A small radio-controlled toy jet needs a belly that carries its battery bay and undercarriage and survives landing without wheels; 100,000 a year. In mm, y runs aft from the nose tip, x to port, z up from the glued seam with the top half, which is up to 58 wide. A nose cone covers y 31 to 40, its mouth 21.7 x 15.4 inside.
The bay frame's flange, 25 x 46 x 1.25, lies flush at z −15 around y 138; its collar is 21.5 x 42.5 x 3, a hood 13.5 wide reaches y 164, z −11, and two hinge cradles hang to z −17.65 at y 120. Leg sockets (flange 17.5 x 7.5, body 14.6 x 5, 10.25 deep) enter at y 85.25, z −12.5, lengthwise, and at y 224, z −14.8, crosswise. Inside lie a cell, 17 x 27 x 6.5, at y 109 on z −7.4, and a receiver, 26 x 36, at y 180, z −6.2, with parts 3.5 deep and a finger switch at x −8.8, y 177, whose lever reaches z −14.7. Bulkheads of the top half, up to 33 wide, hang to z −6.2 and hold the receiver.

Belly landings want a material that dents and recovers, so this is steam-moulded EPP, parted at the seam. Everything inside opens either to the seam or to the belly, so two mould halves form it without slides.

The cell gets a tunnel, 18.2 x 28 mm at its floor, open at the rear into the bay. It leaves the cell room to swell and about 5 to 7.6 mm of foam beneath on the centreline, ahead of the bay. Behind it, a stepped room clears the receiver and its hanging parts. A tapered well of about 9 x 10 mm lets a fingertip reach the switch.

The frame and both leg sockets sit in stepped recesses, so that their flanges lie flush and push against foam on landing. For the bay frame's front corners, the belly is flat at z −15 from y 115 on, across more than the flange's 25 mm, and the sweep of the intakes' lips ends ahead of it, at y 112. A belly that deepens gently to y 135 is only about 13.9 mm deep at these corners, and leaves the flange about 1 mm proud; lips that sweep on to y 121 leave it up to about 2.5 mm proud of the chin. Two tapered pegs, 7 mm across and 3 high, locate the top half while the glue sets. Further hollows take out foam that carries nothing.

CAD program (CadQuery, mm):

```python
"""Lower fuselage."""

import math
import cadquery as cq

DRAFT = 2  # of pockets in foam
CONE_LENGTH = 40
TAIL_END = 332  # where the nozzle leaves the fuselage
CHIN = [(CONE_LENGTH, 11.5, 10.5), (55, 13.3, 11.3), (75, 15, 12), (102, 16, 12.6), (114, 16, 14.7), (135, 15, 14.7)]
BELLY = [(96, 21, 11, 8, 11), (112, 23, 15, 9, 15), (135, 25, 15, 10, 15), (175, 27, 15, 10, 15), (215, 28.2, 13, 10, 15),  # flat round the bay frame
         (255, 29, 6.5, 9.5, 13.5), (295, 29, 5, 9, 12), (320, 29, 4, 8.5, 11.5), (TAIL_END, 29, 3, 8.5, 11)]
INTAKE_LIP = [(12.2, 112), (17.6, 101.5), (40, 101.5)]  # sweeps forward from the chin, ahead of the bay frame; blunt
INTAKE_MOUTH = [(16.6, 93), (14.4, 100), (14.4, 106.5), (16.8, 106.5), (17.9, 100)]  # a scoop between the chin and the lip
NOZZLE_LENGTH, NOZZLE_R, NOZZLE_END_R, NOZZLE_Z = 12, 11.4, 10, 0.8
PETALS, PETAL_GAP = 12, 0.9
CONE = [(0, 0.5, -4, -5, -4.5), (2, 1.5, -3.1, -5.9, -4.4), (6, 3.3, -1.6, -7.2, -4), (16, 6.5, 1.3, -9.1, -2.9), (27, 9.2, 3.8, -10.2, -1.4),
        (CONE_LENGTH, 11.7, 6.4, -10.8, 0)]
CONE_WALL = 0.9
SPIGOT_LENGTH = 9
GLUE = 0.08  # bond line
PEGS, PEG_D, PEG_HIGH = [(0, 50), (0, 274)], 7, 3  # locate the foam halves
LOWER_ROOMS = [(0, 66, 15, 18, -7.5), (0, 248, 17, 34, -9), (0, 304, 15, 40, -7.5), (-16, 221.5, 8, 12, -6.5), (16, 221.5, 8, 12, -6.5),
               (-17.6, 144, 5, 28, -8.5), (17.6, 144, 5, 28, -8.5)]
MOTOR_X = 62
MOTOR_FACE = 254
MOTOR_LENGTH = 14
HOLDER_STEM = 10
HOLDER_WALL = 1
HOLDER_FRONT = MOTOR_FACE - MOTOR_LENGTH - HOLDER_WALL - HOLDER_STEM
LEAD_WAY = [(12, 209), (48, 209), (56, 212), (60.5, 218), (MOTOR_X, 225), (MOTOR_X, HOLDER_FRONT + 2)]
NOSE_LEG_Y = 91
MAIN_LEG_Y = 224
CROWN_WIDTH, CROWN_DEPTH = 11, 9  # the part of each leg in its socket
CROWN_SPLAY = 0.5  # free, a crown is this much narrower at its top and wider at the socket's mouth
NOSE_SOCKET_Z, MAIN_SOCKET_Z = -12.5, -14.8  # their mouths
SOCKET_BODY = (14.6, 5)
SOCKET_FLANGE = (17.5, 7.5)
THIN = 1.25  # wall of the aircraft's plastic pieces
KEEL_Z = -15
BAY, BAY_Y = (19, 40), 138
BAY_REAR = BAY_Y + BAY[1] / 2
FLANGE, COLLAR = 3, 3  # width of the frame's flange, height of its collar
SCOOP, HATCH_LEDGE = (11, 5, 2.8), 4  # the fingernail's recess behind the latch; the foam in the bay's rear corners
HOOD_Z = KEEL_Z + SCOOP[2] + THIN  # top of the scoop's roof
HATCH_GAP = 0.2
HATCH_REAR = BAY_REAR - HATCH_GAP
LATCH_WIDTH = 9
LATCH_BARB = 1
CATCH_Z = HOOD_Z - 0.05
CELL_Y = 109.2
TUNNEL, TUNNEL_FLOOR = (18.2, 28), -7.4  # at its floor; takes a cell that is 0.5 oversize and has swollen by a tenth
RECEIVER, RECEIVER_Y, RECEIVER_Z = (26, 36, 0.8), 180, -6.2  # the parts hang from RECEIVER_Z
ROOM_FLOOR, ROOM_WIDTH = -11.5, 43.4
SLIDE_AT = (8.8, -3)
SWITCH_WELL, SWITCH_WELL_X = (9, 10), -8  # takes a fingertip, and shows the lamp


def tan(degrees):
    return math.tan(math.radians(degrees))


def curve(poles):
    """A smooth curve from the first control point to the last."""
    poles = [cq.Vector(*p) for p in poles]
    spans = len(poles) - 3
    # where the spans of a uniform cubic B-spline meet, in twelfths of three neighbouring control points
    weights = [(3, 7, 2), *[(2, 8, 2)] * (spans - 3), (2, 7, 3)]
    joints = [(p * a + q * b + r * c) * (1 / 12) for (a, b, c), p, q, r in zip(weights, poles[1:], poles[2:], poles[3:])]
    return cq.Edge.makeSpline([poles[0], *joints, poles[-1]], tangents=[(poles[1] - poles[0]) * 3, (poles[-1] - poles[-2]) * 3],
                              parameters=[float(k) for k in range(spans + 1)], scale=False)


def closed(edge):
    """The wire of a curve, whose gap is closed by a straight line."""
    start, end = edge.startPoint(), edge.endPoint()
    gaps = [cq.Edge.makeLine(end, start)] if (end - start).Length > 1e-6 else []
    return cq.Wire.assembleEdges([edge, *gaps])


def row_at(rows, s):
    """The row at station s, on curves through the rows that never overshoot them."""
    rates = [[(v - u) / (b[0] - a[0]) for u, v in zip(a, b)] for a, b in zip(rows, rows[1:])]
    slopes = [rates[0], *([2 * p * q / (p + q) if p * q > 0 else 0 for p, q in zip(a, b)] for a, b in zip(rates, rates[1:])), rates[-1]]
    k = max([0, *(i for i in range(len(rows) - 1) if rows[i][0] <= s)])
    h = rows[k + 1][0] - rows[k][0]
    t = (s - rows[k][0]) / h
    return [(1 + 2 * t) * (1 - t) ** 2 * a + t * (1 - t) ** 2 * h * p + t * t * (3 - 2 * t) * b + t * t * (t - 1) * h * q
            for a, b, p, q in zip(rows[k], rows[k + 1], slopes[k], slopes[k + 1])]


def faired(rows, steps, start=None, end=None):
    """Rows at even stations."""
    start, end = rows[0][0] if start is None else start, rows[-1][0] if end is None else end
    return [row_at(rows, start + (end - start) * k / steps) for k in range(steps + 1)]


def arch(y, half, crown):
    """A curve across the fuselage at y: up the port side through (x, z) control points, over the crown and down again."""
    return curve([*((u, y, z) for u, z in half), (0, y, crown), *((-u, y, z) for u, z in half[::-1])])


def lofted(sections):
    return cq.Workplane(obj=cq.Solid.makeLoft(sections))


def pocket(centre, size, start, end, radius=1.0, draft=DRAFT):
    """A drafted block with round corners: size at height start, narrowing toward height end."""
    less = 2 * abs(end - start) * tan(draft)
    mouth = cq.Sketch().rect(size[0], size[1]).vertices().fillet(radius)
    floor = cq.Sketch().rect(size[0] - less, size[1] - less).vertices().fillet(radius)
    return (cq.Workplane("XY")
            .placeSketch(mouth, floor.moved(cq.Location(cq.Vector(0, 0, end - start))))
            .loft(ruled=True)
            .translate((centre[0], centre[1], start)))


def chin():
    return lofted([closed(arch(y, [(w + 0.2, 1), (w - 0.2 * d, -0.55 * d), (w - 0.36 * d, -0.95 * d), (0.35 * w, -d)], -d)) for y, w, d in faired(CHIN, 24)])


def belly():
    return lofted([closed(arch(y, [(w + 0.2, 1), (w - 0.12 * d, -0.55 * d), (w - 0.22 * d, -d), (w - 8, -d), (k + 3, -d), (k, -keel), (k / 2, -keel)], -keel))
                   for y, w, d, k, keel in faired(BELLY, 20)])


def cone_shape(inset=0.0, start=0.0, end=CONE_LENGTH):
    """The nose, or what lies inset inside it."""
    sections = []
    for y, w, top, bottom, mid in faired(CONE, 16, start, end):
        w, up, down = w - inset, top - mid - inset, bottom - mid + inset
        square = 0.1 * y / CONE_LENGTH
        half = [(0.36 * w, mid + down), ((0.72 + 0.3 * square) * w, mid + (0.82 + square) * down), (0.97 * w, mid + 0.36 * down), (1.02 * w, mid),
                (0.97 * w, mid + 0.32 * up), (0.68 * w, mid + 0.8 * up), (0.3 * w, mid + up)]
        sections.append(closed(arch(y, [(0, mid + down), *half], mid + up)))
    return lofted(sections)


def nozzle():
    end = TAIL_END + NOZZLE_LENGTH
    jet = (cq.Workplane("XY", origin=(0, 0, NOZZLE_Z))
           .polyline([(0, TAIL_END - 4), (NOZZLE_R, TAIL_END - 4), (NOZZLE_R, TAIL_END + 2), (NOZZLE_END_R, end), (NOZZLE_END_R - 1, end + 0.6),
                      (0, end + 0.6)])
           .close()
           .revolve(360, (0, 0, 0), (0, 1, 0)))
    root = NOZZLE_END_R - 0.4
    gap = (cq.Workplane("XZ", origin=(0, TAIL_END + 2.5, NOZZLE_Z))
           .polyline([(root, 0), (root + 3, -1.5 * PETAL_GAP), (root + 3, 1.5 * PETAL_GAP)])
           .close()
           .extrude(-NOZZLE_LENGTH))
    for k in range(PETALS):
        jet = jet.cut(gap.rotate((0, 0, NOZZLE_Z), (0, 1, NOZZLE_Z), (k + 0.5) * 360 / PETALS))
    return jet


def spigot():
    return cone_shape(CONE_WALL + GLUE, CONE_LENGTH - SPIGOT_LENGTH, CONE_LENGTH + 1)


def intake_mouths():
    scoop = cq.Workplane("XY", origin=(0, 0, -16)).polyline(INTAKE_MOUTH).close().extrude(30)
    return [scoop, scoop.mirror("YZ")]


def receiver_rooms():
    """Open to the top of the lower fuselage: the rooms of the receiver with its bulkheads and of its parts, and the cell's tunnel"""
    front, step, rear = RECEIVER_Y - RECEIVER[1] / 2 - 0.6, RECEIVER_Y - 9, LEAD_WAY[0][1] + 3
    more = 2 * (1 - TUNNEL_FLOOR) * tan(DRAFT)
    return [pocket((0, (front + rear) / 2), (ROOM_WIDTH, rear - front), 1, RECEIVER_Z - GLUE),
            pocket((0, front + 7), (RECEIVER[0] - 1.8, 13), 1, RECEIVER_Z - 1.8),
            pocket((0, (step + rear - 0.5) / 2), (RECEIVER[0] - 1.4, rear - 0.5 - step), 1, ROOM_FLOOR),
            pocket((0, CELL_Y), [v + more for v in TUNNEL], 1, TUNNEL_FLOOR, 0.6)]


def nose_socket_place():
    return cq.Location((0, NOSE_LEG_Y - (CROWN_WIDTH + CROWN_SPLAY) / 2, NOSE_SOCKET_Z), (0, 0, 90))


def main_socket_place():
    return cq.Location((0, MAIN_LEG_Y, MAIN_SOCKET_Z))


def make_lower_fuselage():
    lip = [(40, 90), *INTAKE_LIP[::-1]]
    ahead = cq.Workplane("XY", origin=(0, 0, 2)).polyline([*lip, *((-x, y) for x, y in lip[::-1])]).close().extrude(-20)
    body = belly().cut(ahead).union(chin()).union(spigot()).union(nozzle())
    body = body.cut(cq.Workplane("XY").box(100, 800, 40, centered=(True, True, False)))
    for x, y in PEGS:
        peg = cq.Solid.makeCone(PEG_D / 2, PEG_D / 2 - PEG_HIGH * tan(10), PEG_HIGH, cq.Vector(x, y, 0))
        body = body.union(cq.Workplane(obj=peg))
    for mouth in intake_mouths():
        body = body.cut(mouth)
    # open to the belly: seats of the frame's flange, collar and scoop, room for the barbs, and the bay
    below, seat = KEEL_Z - 1, KEEL_Z + THIN
    body = (body
            .cut(pocket((0, BAY_Y), (BAY[0] + 2 * FLANGE + 0.3, BAY[1] + 2 * FLANGE + 0.3), below, seat, 2))
            .cut(pocket((0, BAY_Y), (BAY[0] + 2 * THIN + 0.4, BAY[1] + 2 * THIN + 0.4), below, KEEL_Z + COLLAR + 0.2))
            .cut(pocket((0, BAY_REAR), (SCOOP[0] + 2 * THIN + 0.3, 2 * (SCOOP[1] + THIN) + 0.3), below, HOOD_Z + GLUE, 2))
            .cut(pocket((0, HATCH_REAR), (LATCH_WIDTH + 2, 2 * LATCH_BARB + 1.6), below, CATCH_Z + 3.5))
            .cut(pocket((0, BAY_Y), (LATCH_WIDTH + 2.4, BAY[1] + 0.2), below, 1, 0.6))
            .cut(pocket((0, BAY_Y - HATCH_LEDGE / 2), (BAY[0] + 0.4, BAY[1] + 0.4 - HATCH_LEDGE), below, 1, 0.6)))
    for room in receiver_rooms():
        body = body.cut(room)
    for x, y, wide, long, floor in LOWER_ROOMS:
        body = body.cut(pocket((x, y), (wide, long), 1, floor, 2))
    body = body.cut(pocket((SWITCH_WELL_X, RECEIVER_Y + SLIDE_AT[1]), SWITCH_WELL, below, ROOM_FLOOR + 0.5, 1.5, 8))
    for place in (nose_socket_place(), main_socket_place()):
        flange = pocket((0, 0), [v + 0.4 for v in SOCKET_FLANGE], -2, THIN, 1.6)
        socket = pocket((0, 0), [v + 0.2 for v in SOCKET_BODY], 0, CROWN_DEPTH + THIN + GLUE, 1, 1)
        body = body.cut(cq.Workplane(obj=flange.val().moved(place))).cut(cq.Workplane(obj=socket.val().moved(place)))
    return body


result = make_lower_fuselage()
```
